When a child's bike falls on its drive side, the rear derailleur takes the knock. We want a cheap, replaceable piece between it and the welded frame. Datum: the rear axle's centre, x forward, y up.

It lies in an 8 mm deep pocket on the wheel side of the frame's dropout. The pocket has walls at x = 14 and y = 16 and is open below and behind, with an M4 thread at (-12.5, 8). The M10 axle enters from below. The hub's 19 mm end cap slides up the piece's inner face and is then clamped on it.

The derailleur hangs on an M10 x 1 bolt at (-17, -32). Its angle screw needs a rear-facing stop 4 to 6 mm behind the bolt's axis, from 8.5 to 14 mm below it. Its lowest pulley is at y = -127. Mud and rain; 2,000 a year plus spares.

The piece should give way before the frame does, so I use 6061-T6 and not a harder alloy. It is milled from plate and anodised black against the weather.

At 8 mm thick it fills the pocket flush, and the hub clamps it directly. Its upper part bears on the pocket's front and top walls, which hold it against turning. One countersunk M4 screw keeps it there while the wheel is out. Its head is sunk flush with the inner face.

Below the axle slot it narrows to a neck 12.3 mm wide. A sideways knock of about 280 N at the lowest pulley, 112 mm further down, brings that neck to yield: 240 MPa × 131 mm³ = 31 N·m.

The eye is threaded M10 x 1 through the full 8 mm, and a small tab below it makes the angle screw's stop. At the slot's mouth, chamfers of up to 2.2 mm lead the hub's cap onto the face.

The model, in CadQuery:

```python
"""Hanger."""

import cadquery as cq

REAR_THREAD = 10
FLARE_AT = 5
LEAD_IN = 1.5
LEAD_R = 4
HANGER_T, HANGER_EYE, HANGER_SCREW = 8, (-17, -32), (-12.5, 8)
HANGER_MOUTH = [((4, -11), (16, -11)), ((-8, -42), (-8, -10))]
PLAY = 0.1


def outline(*corners):
    """A sketch through corners (x, y) or (x, y, radius)."""
    points = [c[:2] for c in corners]
    sketch = cq.Sketch().polygon([*points, points[0]])
    for x, y, radius in (c for c in corners if len(c) == 3):
        sketch.reset().vertices(cq.selectors.NearestToPointSelector((x, y, 0))).fillet(radius)
    return sketch.reset()


def axle_slot(d):
    """Open toward -y, with a flared mouth."""
    half = (d + PLAY) / 2
    return (
        cq.Workplane("XY")
        .moveTo(-half, 0)
        .threePointArc((0, half), (half, 0))
        .lineTo(half, -FLARE_AT)
        .lineTo(half + 5, -FLARE_AT - 10)
        .lineTo(half + 5, -45)
        .lineTo(-half - 5, -45)
        .lineTo(-half - 5, -FLARE_AT - 10)
        .lineTo(-half, -FLARE_AT)
        .close()
        .extrude(HANGER_T)
    )


def beside(edge):
    """The line from which an edge's lead-in rises; the metal lies left of the edge."""
    a, b = (cq.Vector(*end) for end in edge)
    return [end + (b - a).normalized().cross(cq.Vector(0, 0, LEAD_R - LEAD_IN)) for end in (a, b)]


def lead_in(edge, up):
    """A chamfer that guides the hub's cap onto the face z = 0, which looks up (1) or down (-1)."""
    a, b = beside(edge)
    length = (b - a).Length
    return (
        cq.Workplane(cq.Plane(origin=a, xDir=b - a, normal=(0, 0, -up)))
        .center(length / 2, 0)
        .slot2D(length + 2 * LEAD_R, 2 * LEAD_R)
        .extrude(LEAD_R - 1, taper=45)
    )


x, y = HANGER_EYE
stop = [(x - 11, y - 4, 8), (x - 4, y - 8.5, 1.6), (x - 6, y - 14, 1)]  # for the derailleur's angle screw
profile = outline(
    (14, -11, 1), (14, 16, 5.5), (-19, 16, 3), (-21, -10, 20), *stop, (x + 9, y - 10, 9), (x + 9, -11)
)

hanger = (
    cq.Workplane("XY")
    .placeSketch(profile)
    .extrude(HANGER_T)
    .cut(axle_slot(REAR_THREAD))
    .pushPoints([HANGER_EYE])
    .circle(5)  # M10 x 1
    .cutBlind(HANGER_T)
)
for edge in HANGER_MOUTH:
    hanger = hanger.cut(lead_in(edge, -1))

result = hanger.faces("<Z").workplane(origin=(*HANGER_SCREW, 0)).cskHole(4.5, 9, 90)
```
